This wide upright closes the front of a packaging machine between two doors and carries the operator's controls. Positions are from the middle of its front (right is plus) and from its foot.

- It fills 395 mm between the doors, from the foot to a roof rail at 1,890 mm.
- Stop button, 22 mm body: -117.5, 1,265. Keypad, with a 16 mm neck: 60.5, 1,275, and M5 screws 70 mm to either side.
- Screen arm: four M8 screws at -42.5 and 57.5, heights 1,635 and 1,845, into a 10 mm plate welded behind. Its cable enters at 7.5, 1,825. The arm pulls with 80 N m, or 260 if leaned on.
- A 27 kg door hangs on the right side: pairs of M6 screws, 13 and 37 mm behind the front, at heights 10 and 1,878.
- Nuts and wires must be reachable from inside the machine.
- 40 a year.

Nuts and wires have to be reached from behind, so a closed tube is wrong here. I fold a channel from 4 mm S235, 395 mm wide and 80 mm deep, with its back open. Laser cutting puts the front's openings in the flat blank before the two bends, and no tooling is needed for 40 a year.

The stop button, the keypad's neck and the arm's cable all get the same 22.5 mm hole. The arm's screws pass through 9 mm holes into the backing plate. When someone leans on the screen, 260 N m over the 210 mm between screw rows pulls 1.24 kN, or 620 N on each upper screw, and the plate spreads that over the thin front.

The door's screws need 9 mm holes for M6 rivet nuts, in the right flange only. The front one of each pair ends 0.5 mm from the bend, so I drill these after folding. The flanges also stiffen the wide front against being pushed in.

The part in OpenSCAD (millimetres):

```openscad
// Panel post. The origin lies at its foot, in the middle of its width and 40 mm behind its front, which faces -Y.

$fn = 96;

CLEAR_5 = 5.5;
CLEAR_8 = 9;
RIVET_NUT_6 = 9;  // hole, for walls too thin to tap
POST = [160, 80, 4];
PANEL_POST = [395, 80, 4];
POST_Z = [100, 1990];
POST_H = POST_Z[1] - POST_Z[0];
DOOR_PITCH = 975;
MID_POST_X = POST[0] + 2 * DOOR_PITCH;
PANEL_POST_X = MID_POST_X + POST[0] + DOOR_PITCH;
STOP_Z = 1365;
STOP_HOLE = 22.5;
STOP_X = [80, 3325];
KEYPAD_AT = [3503, 1375];
ARM_X = 3450;
ARM_Z = 1925;
ARM_BOLTS = [for (x = [-50, 50], z = [-190, 20]) [x, z]];
DOOR_INSET = 25;
PIVOT_BLOCK = [56, 44, 20];
PIVOT_BOLT = 12;
DOOR_Z = [POST_Z[0] + PIVOT_BLOCK[2], POST_Z[1] - PIVOT_BLOCK[2] - 3];
PIVOT_Z = [DOOR_Z[0] - PIVOT_BLOCK[2] / 2, DOOR_Z[1] + 1 + PIVOT_BLOCK[2] / 2];

function either(half) = [-half, half];
function shifted(spots, du, dv) = [for (s = spots) s + [du, dv]];

// Spots are [y, z]
module drill_x(d, span, spots)
    for (s = spots)
        translate([span[0], s[0], s[1]])
            rotate([0, 90, 0])
                cylinder(d = d, h = span[1] - span[0]);

// Spots are [x, z]
module drill_y(d, span, spots)
    for (s = spots)
        translate([s[0], span[1], s[1]])
            rotate([90, 0, 0])
                cylinder(d = d, h = span[1] - span[0]);

// The section of a folded channel, open at the back, with an inside radius of t
module folded(w, depth, t) {
    module core()
        offset(delta = -2 * t)
            translate([-w / 2, -depth / 2])
                square([w, 2 * depth]);

    intersection() {
        difference() {
            offset(r = 2 * t) core();
            offset(r = t) core();
        }
        square([2 * w, depth], center = true);
    }
}

module pivot_holes(section, heights, span)
    drill_x(RIVET_NUT_6, span,
        [for (y = either(PIVOT_BOLT), z = heights) [DOOR_INSET - section[1] / 2 + y, z]]);

// Folded, and open at the back for the switches' nuts and wires
module open_post(section)
    difference() {
        linear_extrude(POST_H)
            folded(section[0], section[1], section[2]);
        pivot_holes(section, [for (z = PIVOT_Z) z - POST_Z[0]], [0, section[0] + 1]);
    }

w = PANEL_POST[0];
depth = PANEL_POST[1];

function on_face(spots) = shifted(spots, -PANEL_POST_X - w / 2, -POST_Z[0]);

difference() {
    open_post(PANEL_POST);
    drill_y(STOP_HOLE, either(depth), on_face([[STOP_X[1], STOP_Z], KEYPAD_AT, [ARM_X, ARM_Z]]));
    drill_y(CLEAR_8, either(depth), on_face(shifted(ARM_BOLTS, ARM_X, ARM_Z)));
    drill_y(CLEAR_5, either(depth), on_face([for (x = either(70)) KEYPAD_AT + [x, 0]]));
}
```
